Two of these in each launcher: the first and second reductions of the train between motor and cam, 5.5 to 1 each. It and the gears it meshes with have module 0.5 and 20 degrees, and neighbouring axes are 16.15 mm apart.

It runs free on a fixed 2 mm steel pin, with at least 6.1 mm of room between the faces beside it. Measured from its lower face, a ten-tooth driver with a +0.4 profile shift covers the heights from 2.9 to 6.3. The next wheel, with 55 teeth and a −0.4 shift, lies between 0.4 and 2.9.

The quicker one turns at 2,127 rpm. The slower one carries the load: up to 12 mN m when the clutch at the cam slips. Grease, closed chamber, room temperature. That makes 100,000 a year.

Each gear takes drive at one height and passes it on at another, so wheel and pinion are one acetal moulding. It needs no joint and runs straight on the pin.

The wheel has 55 teeth and the pinion ten. The pinion's profile is shifted by +0.4 to avoid undercut and the wheel's by −0.4, so the two suit the given centres. The wheel's teeth are thinned by 0.13 mm for backlash.

The pinion's free length is 3.4 mm, which covers the next wheel; its own wheel is 2.4 wide, 5.8 in all. At 12 mN m the pinion's teeth carry 12 / 2.5 = 4.8 N, about 13 MPa over 2.4 mm of width. That is light for acetal.

The web is thinned to 1.4 mm from the pinion's side, nearer the thickness of the rim, so it cools more evenly. The bore is 2.12 mm, which leaves nearly 1 mm under the pinion's teeth.

CAD program (build123d, mm):

```python
"""Fine gear."""

import math
from functools import cache
from build123d import *

DRAFT = 0.6
BORE_PLAY = 0.14
GEAR_PLAY = 0.12
FINE = 0.5
SHIFT = 0.4
BACKLASH = 0.26
DEDENDUM = 1.35
PINION_TEETH = 10
WHEEL_TEETH = 55
WHEEL_W = 2.4
WEB_T = 1.4
PINION_W = 3.4
WHEEL_RIM = 1.4
SMALL_PIN_D = 2


def tan(degrees):
    return math.tan(math.radians(degrees))


def polar(r, degrees, about=(0, 0)):
    return about[0] + r * math.cos(math.radians(degrees)), about[1] + r * math.sin(math.radians(degrees))


def peg(at, d, root, tip, draft=DRAFT):
    """A boss or a core pin along z: d across at its root, narrowing toward its tip."""
    plane = Plane((*at, root), x_dir=(1, 0, 0), z_dir=(0, 0, math.copysign(1, tip - root)))
    length = abs(tip - root)
    return Solid.make_cone(d / 2, d / 2 - length * tan(draft), length, plane) if draft else Solid.make_cylinder(d / 2, length, plane)


def drafted(sketch, root, tip, draft=DRAFT):
    """A sketch raised along z: true to size at its root, narrowing toward its tip."""
    solids = []
    for face in sketch.faces():
        face = face if face.normal_at().Z > 0 else Face(face.outer_wire()).mirror(Plane.XY)
        solid = Solid.extrude(face, (0, 0, abs(tip - root)))
        if draft:
            solid = solid.draft(solid.faces().filter_by(Plane.XY, reverse=True), Plane.XY, draft)
        solids.append(Pos(0, 0, root) * (solid if tip > root else solid.mirror(Plane.XY)))
    return solids[0] if len(solids) == 1 else Compound(solids)


@cache
def gear_outline(module, teeth, shift, backlash=0, addendum=1):
    """Involute teeth of 20 degrees, one of them along +x; each flank is the arc through three points of the involute."""
    pitch_r, pressure = module * teeth / 2, math.radians(20)
    base, tip, root = pitch_r * math.cos(pressure), pitch_r + module * (addendum + shift), pitch_r - module * (DEDENDUM - shift)

    def half(r):
        roll = math.acos(min(base / r, 1))
        return math.degrees((math.pi / 2 + 2 * shift * math.tan(pressure) - backlash) / teeth + math.tan(pressure) - pressure - math.tan(roll) + roll)

    start = max(base, root)
    radii = (start, 0.55 * start + 0.45 * tip, tip)
    edges = []
    for k in range(teeth):
        mid, next_mid = 360 * k / teeth, 360 * (k + 1) / teeth
        rising, falling = ([polar(r, mid + side * half(r)) for r in radii[::-side]] for side in (-1, 1))
        gap = [falling[-1], polar(root, mid + half(start) + 1), polar(root, next_mid - half(start) - 1), polar(start, next_mid - half(start))]
        edges += [Edge.make_three_point_arc(*rising), Edge.make_line(rising[-1], falling[0]), Edge.make_three_point_arc(*falling)]
        edges += [Edge.make_line(a, b) for a, b in (zip(gap, gap[1:]) if base > root else [(gap[0], gap[-1])])]
    return Face(Wire(edges))


def running_bore(d, z0, z1, play=BORE_PLAY):
    return [peg((0, 0), d + play, z0, z1, 0), peg((0, 0), d + play + 0.4, z0, z0 + 0.3, 45), peg((0, 0), d + play + 0.4, z1, z1 - 0.3, 45)]


module = FINE
pinion_w = PINION_W

rim = FINE * (WHEEL_TEETH / 2 - DEDENDUM - SHIFT) - WHEEL_RIM
with BuildPart(mode=Mode.PRIVATE) as gear:
    add(drafted(gear_outline(FINE, WHEEL_TEETH, -SHIFT, BACKLASH), pinion_w, pinion_w + WHEEL_W, 0))
    add(peg((0, 0), 2 * rim, pinion_w, pinion_w + WHEEL_W - WEB_T, 10), mode=Mode.SUBTRACT)
    add(drafted(gear_outline(module, PINION_TEETH, SHIFT), 0, pinion_w + WHEEL_W - WEB_T, 0))
    add(running_bore(SMALL_PIN_D, 0, pinion_w + WHEEL_W, GEAR_PLAY), mode=Mode.SUBTRACT)

result = gear.part
```
